Shaft for a tiny brushless motor that drives a propeller directly at up to 31,000 rpm. Measure from the lower bearing's lower face, upward, in mm.

- Two ball bearings, bore 1.5, at 0 to 2 and 4.4 to 6.4. The shaft must slide into them, so that no press force crosses the balls.
- Brass rotor hub, bore 1.47, at 6.4 to 9: pressed on.
- Nylon propeller, bore 1.48 ± 0.035, at 9.3 to 13.4: pressed on with up to 90 N, while a pin backs the shaft's lower end. It must still grip when damp.
- Under the lower bearing: a 0.2 shim and an E-clip DIN 6799 1.2, 0.3 thick, with 0.1 end play.
- Torque 3.2 mN m and pull 0.53 N at most.

Four go into each craft, 240,000 a year.

One diameter can't both slide in the bearings and grip soft nylon. The shank is therefore ground to 1.49 mm, which slides in the bearings and is 0.02 mm tight in the hub. The top 3.6 mm carries a straight knurl of 1.56 ± 0.025 mm. At the limits the propeller is 0.02 to 0.14 mm tight. The knurl stays above the hub, so it never has to pass a bearing.

At the foot, a 1.47 mm tip leads into the bearings. Its groove, 1.2 mm across and 0.34 mm wide, has its upper edge at −0.26 mm and its lower edge at −0.6 mm. The clip is 0.04 mm thinner than its groove, and the propeller's pull lifts the shaft until the groove's lower edge carries the clip. The end play is therefore set from that edge: 0.6 − 0.2 − 0.3 = 0.1 mm. Set from the upper edge, the groove would sit 0.04 mm lower and the end play would be 0.14 mm, 0.04 mm too much.

Torsion in the shank is 16 × 3.2 / (π × 1.49³) = 4.9 MPa. Pressing the propeller on is harsher: 90 N on the groove's 1.13 mm² gives 80 MPa, which hardened 420 stainless takes easily.

At 240,000 a year the blank is cold headed from wire, and knurl and groove are rolled. Hardening and grinding of the shank follow.

CAD program (build123d, mm):

```python
"""Motor shaft; z = 0 is its foot, 1.4 mm below the lower bearing's lower face.

SHAFT_FOOT, BASE_FOOT and CLIP_TOP count from the top of the motor's seat, 1 mm above that face.
"""

from build123d import *

CUT = Mode.SUBTRACT
BEARING_BORE, SHAFT_PLAY = 1.5, 0.01  # the shaft slides through the tightest bore of a 681X bearing
SHAFT_D, SHAFT_LENGTH, SHAFT_FOOT, PRESS = BEARING_BORE - SHAFT_PLAY, 14.5, -2.4, 0.02
KNURL_D = 1.56
KNURL_LENGTH = 3.6
SHAFT_TIP = (SHAFT_D - PRESS, 1.3)
BASE_FOOT = -1
END_PLAY = 0.1
SHIM = (1.55, 2.3, 0.2)
CLIP_T = 0.3
GROOVE_D = 1.2
GROOVE_W = 0.34
CLIP_TOP = BASE_FOOT - END_PLAY - SHIM[2]


def turned(points, angle=360):
    """The outline (r, z) revolved about z, evenly to both sides of +x."""
    outline = Face(Wire.make_polygon([(r, 0, z) for r, z in points]))
    return Solid.revolve(outline if angle == 360 else outline.rotate(Axis.Z, -angle / 2), angle, Axis.Z)


def ring(bore, outer, z0, z1):
    return turned([(bore / 2, z0), (outer / 2, z0), (outer / 2, z1), (bore / 2, z1)])


# Under the propeller's pull the clip rests on the groove's lower edge
SHAFT_GROOVE = (CLIP_TOP - CLIP_T - SHAFT_FOOT, CLIP_TOP - CLIP_T + GROOVE_W - SHAFT_FOOT)


def shaft_outline(stock=0):
    """The shaft (r, z) without its groove, with so much left on its shank for grinding; its tip leads into the bearings, and the propeller's end has a straight knurl."""
    tip, shank, knurl, step = SHAFT_TIP[0] / 2, SHAFT_D / 2 + stock, KNURL_D / 2, SHAFT_LENGTH - KNURL_LENGTH
    return [(0, 0), (tip - 0.15, 0), (tip, 0.15), (tip, SHAFT_TIP[1]), (shank, SHAFT_TIP[1] + 0.1), *([(shank, step), (knurl, step)] if knurl > shank + 1e-6 else []),
            (knurl, SHAFT_LENGTH - 0.2), (knurl - 0.2, SHAFT_LENGTH), (0, SHAFT_LENGTH)]


with BuildPart() as shaft:
    add(turned(shaft_outline()))
    add(ring(GROOVE_D, SHAFT_D + 1, *SHAFT_GROOVE), mode=CUT)

result = shaft.part
```
